- Covers the pin end of a gauge tube and its small circuit board, and carries the amplifier board so that the glass-sealed pins don't.
- Datum: the tube's end face and axis; distances run outward.
- Tube: 28.575 mm outside, free for 6.7 mm back from its end. The cover stays on for life.
- Pins: five of 1 mm on a 12 mm circle, at 60° steps with one place empty, reaching 17 mm. They shift up to 0.3 mm sideways and must stay free.
- Amplifier board: from 13 to 14.6 mm, with a 6 mm hole on the axis. Socket collars stand 0.5 mm proud toward the tube. It slides on endwise, and must be centred before the pins enter.
- The boards weigh about 30 g, so 0.3 N.
- Room: 16.3 mm round the axis; a plate at 20.1 mm.
- Bakes at 85 °C, dry air, 3,000 a year.

This is a cap with a post on it, moulded in one piece so that the post is true to the tube. PEI softens only above 200 °C, so bakes at 85 °C don't let the post creep.

A 5 mm skirt is bonded over the tube, with a gap of 0.08 to 0.16 mm for the adhesive. An inner shoulder stops on the tube's end and sets the height. The corner between skirt and shoulder is sharp: a 0.4 mm fillet, as in the other corners, would meet the tube's outer edge first, and hold the cover 0.16 mm off. The top is at 11.5 mm, 1 mm short of the socket collars.

The post is 5.9 mm at its root and ends at 18.5 mm, beyond the pins. Its 0.8 mm chamfer leads the board on. When the collars reach the pin tips, the board is already 0.2 mm onto the full diameter, so the post does the centring.

The pins pass through 1.8 mm holes. That leaves 0.4 mm round each, more than the 0.3 mm they shift.

The walls are 1.3 mm except at the shoulder, and the post is hollow: a solid one would sink as it cools. Draft is 1° on the cap and 0.5° on the post.

The part in FreeCAD (millimetres):

```python
"""Trim cover. The tube's plug body: its post carries the amplifier board, so that the glass-sealed pins don't. The rim is z = 0."""

import FreeCAD as App
import Part
from FreeCAD import Vector
from math import cos, radians, sin, tan

PIN_CIRCLE = 12
PIN_ANGLES = {n: 60 * n for n in range(1, 6)}  # the empty sixth place is the key
PINS = {n: (PIN_CIRCLE / 2 * cos(radians(a)), PIN_CIRCLE / 2 * sin(radians(a))) for n, a in PIN_ANGLES.items()}
COVER_BORE, COVER_ROOM, COVER_WALL, COVER_SKIRT, COVER_L, COVER_HOLE, COVER_R, DRAFT = 28.9, 26.8, 1.3, 5, 11.5, 1.8, 0.4, 1
POST_D = 5.9
POST_L = 7
POST_LEAD = 0.8

top = COVER_SKIRT + COVER_L - COVER_WALL
rooms = ((COVER_BORE, 0, COVER_SKIRT, DRAFT), (COVER_ROOM, 0, top, DRAFT), (POST_D - 2 * COVER_WALL, top, POST_L, DRAFT / 2))


def cones(wall):
    return [
        Part.makeCone(d / 2 + wall, d / 2 + wall - (height + wall) * tan(radians(lean)), height + wall, Vector(0, 0, z))
        for d, z, height, lean in rooms
    ]


skirt, body, post = cones(COVER_WALL)
cover = skirt.fuse(body).fuse(post).removeSplitter()
for room in cones(0):
    cover = cover.cut(room)
cover = cover.removeSplitter()

# every circle between the rim and the post's end, except the corner between skirt and shoulder: sharp, so that the tube's end seats
circles = [e for e in cover.Edges if isinstance(e.Curve, Part.Circle)]
corner = max((e for e in circles if abs(e.CenterOfMass.z - COVER_SKIRT) < 0.01), key=lambda e: e.Curve.Radius)
cover = cover.makeFillet(COVER_R, [e for e in circles if COVER_WALL < e.CenterOfMass.z < top + POST_L + COVER_WALL / 2
                                   and not e.isSame(corner)])
cover = cover.makeChamfer(POST_LEAD, [max(cover.Edges, key=lambda e: e.CenterOfMass.z)])

for x, y in PINS.values():
    cover = cover.cut(Part.makeCylinder(COVER_HOLE / 2, top + POST_L, Vector(x, y, 0)))

result = cover
Part.show(result)
```
